Positive plate, upper layer of a film-bonded busbar in a 650 V capacitor bank; 2,000 a year.

Datum: x from the centreline, y rearward, mm. Capacitor axes: x ±44.5, ±133.5; y 81 at the rear, −81 front inner, −95 front outer. Bushes of 14 mm stand 15.85 left and right of each.
- Yours, with 12 mm seats: front right.
- Rear left are minus: creepage 9.5. All others are midpoint: 6.3.
- 3 mm vent slots run 23.5 rearward from each axis.
- Clinch studs M6: (8, −20), (8, 33).
- M8 lug, 20 wide, from below at (0, 194), seated 3 below your underside. Minus tabs start at x ±35.
- Film edges: x ±186, y −118, y 250, and y 176 between x ±76; windows 60 × 44 at (±124, −13); 18 mm holes at (±60, −26), (±130, 145), (0, 151).

Loads: 287 A rms at the lug; 100 N across the lug; 7.6 N m at a bush, about x.

Current runs from the studs between the rear capacitors to one rear tab, so I keep a broad sheet, cut chiefly for creepage: 10 mm from minus bushes and 7 from midpoint ones. The left rear cut-out runs to the edge, where only a 10 mm web would remain.

The plate is 2.5 mm quarter-hard copper, turret-punched. Three webs between the rear cut-outs and one to their right total 229 mm², on average 1.3 A/mm². The tightest place is beside the open hole at the tab's root: 80 mm², 3.6 A/mm².

The tab is 50 wide, 10 mm from its minus neighbours. A dish 3 mm deep brings the lug face to its level. Its flat floor is 20 across, as wide as the lug, and its sides slope at 45° with 1.2 mm radii. 100 N there gives about 100 MPa.

A bush moment of 7.6 N m on the narrowest front strip, 36.5 mm, reaches the 200 MPa yield. There is no margin, so the capacitors need holding at the top.

The model, in build123d:

```python
"""Plus plate."""

from build123d import *

PLUG_Y = 22
POST_PITCH = 31.7
POST_X = POST_PITCH / 2  # plus lies toward +x
CAN_PITCH, ROW_Y, OUTER_SHIFT = 89, 81, 14
COLUMNS = [(i - 1.5) * CAN_PITCH for i in range(4)]
FRONT_CANS = [(x, -ROW_Y - (OUTER_SHIFT if abs(x) > CAN_PITCH else 0)) for x in COLUMNS]
REAR_CANS = [(x, ROW_Y) for x in COLUMNS]
CANS = FRONT_CANS + REAR_CANS
BUS_W = 372
BUS_FRONT = -118
BORDER = 10
COPPER_T = 2.5
FILM_T = 0.25
INNER_T = 2 * FILM_T  # the inner film bears the whole bus and is laid in two plies, so that no one flaw shorts it
EDGE_X, COPPER_FRONT, COPPER_REAR, COPPER_R = BUS_W / 2 - BORDER, BUS_FRONT + BORDER, 216, 5
WINDOW_X, WINDOW_Y, WINDOW_H, WINDOW_BORDER = 124, -13, 44, 8
WINDOW_W = 60
WINDOWS = [(-WINDOW_X, WINDOW_Y), (WINDOW_X, WINDOW_Y)]
NOTCH_W, NOTCH_Y = 152, 176  # the films end where the tabs leave
BAY_X, BAY_Y = NOTCH_W / 2 + BORDER, NOTCH_Y - BORDER
BARRIER, HALF_BARRIER = 10, 7  # from plus to minus, and from either to the midpoint
GAP = 12
AIR_END, AIR_RELIEF_W = PLUG_Y + HALF_BARRIER, 21
TAB_Y, DISH_D, DISH_R, LUG_D = 194, 21, 1.2, 8.4
PLUS_TAB_W = 50
STUD_X = 8
STUD_D = 6
STUDS = [(STUD_X, -20), (STUD_X, 33)]
PINCH_D = 30
OPEN_HOLE = (0, 151)
FIXINGS = [(side * x, y) for x, y in [(60, -26), (130, 145)] for side in (-1, 1)]
BUSH_D = 14
SEAT_D = 12
INTERFERENCE = 0.1
REACH, HALF_REACH = BUSH_D / 2 + BARRIER, BUSH_D / 2 + HALF_BARRIER
LAYER = COPPER_T + INNER_T
BACK = (Align.CENTER, Align.MIN)
RUN_OUT = 2 * COPPER_R


def around(at, width, length):
    return at[0] - width / 2, at[1] - length / 2, at[0] + width / 2, at[1] + length / 2


def front_reliefs(side):
    """Round the other pole's bush, on that side of each front can; the outer two open to the edge."""
    left, right = sorted([side * (POST_X + HALF_REACH), -side * GAP / 2])
    return [(x + left, y - HALF_REACH - (RUN_OUT if y < -ROW_Y else 0), x + right, y + HALF_REACH) for x, y in FRONT_CANS]


def air_reliefs(side, cans):
    left, right = sorted([side * (AIR_RELIEF_W - GAP / 2), -side * GAP / 2])
    return [(x + left, y, x + right, y + AIR_END) for x, y in cans]


def tab_bays(places, width):
    edges = [-BAY_X, *[x + side * width / 2 for x in places for side in (-1, 1)], BAY_X]
    return [(left, BAY_Y, right, COPPER_REAR + RUN_OUT) for left, right in zip(edges[::2], edges[1::2])]


def window(at):
    return around(at, WINDOW_W + 2 * WINDOW_BORDER, WINDOW_H + 2 * WINDOW_BORDER)


def plus_cutouts():
    """The relief under the left rear can opens to the edge, where only a thin web would stay."""
    lefts = [-EDGE_X - RUN_OUT] + [x - POST_X - REACH for x in COLUMNS[1:]]
    rear_reliefs = [(left, y - REACH, x + POST_X + HALF_REACH, y + REACH) for left, (x, y) in zip(lefts, REAR_CANS)]
    return [*map(window, WINDOWS), *front_reliefs(-1), *rear_reliefs, *air_reliefs(-1, CANS), *tab_bays([0], PLUS_TAB_W)]


def terminals(cans, side):
    return [(x + side * POST_X, y) for x, y in cans]


PLUS = {"span": (COPPER_FRONT, COPPER_REAR), "cutouts": plus_cutouts(), "holes": FIXINGS + [OPEN_HOLE],
        "contacts": terminals(FRONT_CANS, 1), "studs": STUDS, "lugs": [(0, TAB_Y)]}


def copper_outline(pole):
    front, rear = pole["span"]
    with BuildSketch() as outline:
        with Locations((0, front)):
            Rectangle(2 * EDGE_X, rear - front, align=BACK)
        for left, front, right, rear in pole["cutouts"]:
            with Locations((left, front)):
                Rectangle(right - left, rear - front, align=Align.MIN, mode=Mode.SUBTRACT)
        fillet(outline.vertices(), COPPER_R)
        with Locations(pole["holes"]):
            Circle(PINCH_D / 2, mode=Mode.SUBTRACT)
    return outline.sketch


def plate(pole):
    with BuildPart() as part:
        extrude(copper_outline(pole), COPPER_T)
        for places, diameter in [("contacts", SEAT_D - INTERFERENCE), ("studs", STUD_D), ("lugs", LUG_D)]:
            for at in pole[places]:
                with Locations(at):
                    Hole(diameter / 2)
    return part.part


def dish():
    """The room that the plus tab's dish takes under a face at z = 0."""
    floor, mouth = DISH_D / 2, DISH_D / 2 + LAYER
    with BuildPart() as part:
        with BuildSketch(Plane.XZ) as section:
            Polygon((0, -LAYER), (floor, -LAYER), (mouth, 0), (mouth + LAYER, 0), (mouth + LAYER, 1), (0, 1), align=None)
            fillet(section.vertices().filter_by_position(Axis.X, floor, mouth), DISH_R)
        revolve()
        split(bisect_by=Plane.XY, keep=Keep.BOTTOM)
    return part.part


hollow = dish()
with BuildPart() as part:
    add(plate(PLUS))
    with Locations((0, TAB_Y)):
        add(hollow)
    with Locations((0, TAB_Y, COPPER_T)):
        add(hollow, mode=Mode.SUBTRACT)
        Hole(LUG_D / 2)

result = part.part
```
